Design the playing field of a motor-tilted ball maze, at least 100 mm square, for a loose 4.5 mm steel ball. It rests on a flat pad that, from the field's centre, runs from x -14.8 to 5.2 and y -8.7 to 8.7. Two 2.2 by 6.5 mm countersunk screws go down into the pad at (-7.9, ±5), and may enter it by 4.5 mm. The field tilts up to 20 degrees about x and y, at up to 120 degrees/s on both at once, and may stop dead. Small servos carry it, so it should weigh no more than 60 g. A hand may press 50 N on its middle. It is used indoors, and 200 are made a year.

How high the walls must be follows from the ball's hop. In a corner 56 mm from each axis, both motions together give 0.236 m/s, which lifts the ball 2.8 mm. The tops of the 5 mm walls are then level with its centre, so hard steering still needs a test.

The field has 15 by 15 cells at 7.9 mm, 119.7 mm in all. With 1.2 mm walls the lanes are 6.7 mm wide and leave the ball 2.2 mm of play. The floor is 2 mm thick, which sets the screws' 4.5 mm reach into the pad, and the pad lies right under the pressing hand.

Both screw heads are sunk into one blind lane, and a bar 2.6 mm high, above the ball's centre, keeps the ball out of it. The goal is a seat 4 mm across and 0.2 mm deep. The ball climbs out at about 24 degrees, which takes both axes near full tilt.

It is printed solid in PLA, floor down, with each wall three beads wide, and comes to about 50 g.

CAD program (CadQuery, mm):

```python
"""Maze."""

import cadquery as cq

LEAD_IN = 0.3
FLOOR = 2  # thickness
CORNER = 0.6
HOLDER_SCREW = (2.2, 6.5, 4.4, 1.1)
THROUGH = {1.4: 1.7, 1.7: 1.9, 2: 2.2, 2.2: 2.4, 2.5: 2.8}
FOOT_SCREW_PITCH = 10
CELLS, CELL, MAZE_WALL, MAZE_H = 15, 7.9, 1.2, 7
MAZE_S = CELLS * CELL + MAZE_WALL
GOAL_D, GOAL_DEPTH = 4, 0.2  # seat in the far right corner, which the ball leaves at a full swing
BAR_ROW, BAR_H = 6, 2.6  # a low bar at this row's front keeps the ball off the screw heads in the blind lane
MAZE_PLAN = """
+--+--+--+--+--+--+--+--+--+--+--+--+--+--+--+
|  |     |              |  |  |  |  |        |
+  +--+  +--+  +--+--+  +  +  +  +  +  +--+--+
|  |     |     |        |  |                 |
+  +  +--+  +--+--+  +  +  +  +--+--+--+  +  +
|        |     |     |  |     |     |     |  |
+  +--+  +  +  +--+--+--+--+  +  +  +  +--+  +
|     |  |  |  |        |        |  |     |  |
+--+  +--+  +--+  +  +  +--+  +--+  +--+--+  +
|           |  |  |  |  |  |  |     |        |
+  +--+  +  +  +--+  +  +  +  +--+--+  +--+--+
|     |  |  |  |     |  |  |  |     |        |
+  +  +--+  +  +  +--+  +  +  +  +--+--+--+  +
|  |     |  |  |  |  |  |     |  |        |  |
+--+--+  +--+  +  +  +  +--+--+  +  +--+  +  +
|  |     |     |  |  |              |        |
+  +--+  +  +--+  +  +--+  +--+--+--+  +--+--+
|     |  |        |  |           |  |        |
+  +  +  +--+--+  +  +  +--+--+  +  +  +--+--+
|  |  |  |           |  |  |  |  |     |     |
+  +  +  +  +--+--+--+--+  +  +  +--+--+  +  +
|  |        |              |  |     |     |  |
+  +--+  +  +  +--+--+  +--+  +  +  +  +--+--+
|  |     |  |        |     |     |           |
+  +  +--+--+--+--+--+--+  +--+  +--+--+--+  +
|  |           |           |     |        |  |
+  +--+--+--+  +  +--+--+--+--+  +--+  +  +  +
|  |        |  |     |        |        |  |  |
+  +  +--+  +  +--+  +  +--+  +--+--+--+--+  +
|  |     |           |     |                 |
+--+--+--+--+--+--+--+--+--+--+--+--+--+--+--+
"""
FOOT_SCREW_AT = -CELL  # along the axis: under the middle of a blind lane


def cell_middle(column, row):
    return (column - (CELLS - 1) / 2) * CELL, (row - (CELLS - 1) / 2) * CELL


def wall_runs(line):
    """Start and end of each unbroken run of wall marks, in cells."""
    start = None
    for i, mark in enumerate(line + " "):
        if mark != " " and start is None:
            start = i
        elif mark == " " and start is not None:
            yield start, i
            start = None


def maze_walls():
    """Each straight wall as its middle, its width and its depth."""
    rows = MAZE_PLAN.split("\n")[1:-1][::-1]
    columns = ["".join(row[3 * i] for row in rows) for i in range(CELLS + 1)]
    for lines, step, across in ((rows[::2], 3, True), (columns, 2, False)):
        for k, line in enumerate(lines):
            for a, b in wall_runs(line[1::step]):
                middle, size = (((a + b - CELLS) / 2) * CELL, (k - CELLS / 2) * CELL), ((b - a) * CELL + MAZE_WALL, MAZE_WALL)
                yield (middle, size) if across else (middle[::-1], size[::-1])


walls = cq.Sketch()
for middle, size in maze_walls():
    walls = walls.push([middle]).rect(*size)
walls = walls.reset().clean()

bar = cq.Workplane(origin=(FOOT_SCREW_AT, (BAR_ROW - CELLS / 2) * CELL, FLOOR)).box(
    CELL, MAZE_WALL, BAR_H, centered=(True, True, False)
)

maze = (
    cq.Workplane()
    .box(MAZE_S, MAZE_S, FLOOR, centered=(True, True, False))
    .faces(">Z")
    .workplane(origin=(0, 0, 0))
    .pushPoints([(FOOT_SCREW_AT, -FOOT_SCREW_PITCH / 2), (FOOT_SCREW_AT, FOOT_SCREW_PITCH / 2)])
    .cskHole(THROUGH[HOLDER_SCREW[0]], HOLDER_SCREW[2], 90)
    .pushPoints([cell_middle(CELLS - 1, CELLS - 1)])
    .hole(GOAL_D, GOAL_DEPTH)
    .union(bar)
    .union(cq.Workplane(origin=(0, 0, FLOOR)).placeSketch(walls).extrude(MAZE_H - FLOOR))
)
maze = maze.edges("|Z and (<X or >X)").fillet(CORNER)
maze = maze.faces("<Z").edges().chamfer(LEAD_IN)

result = maze
```
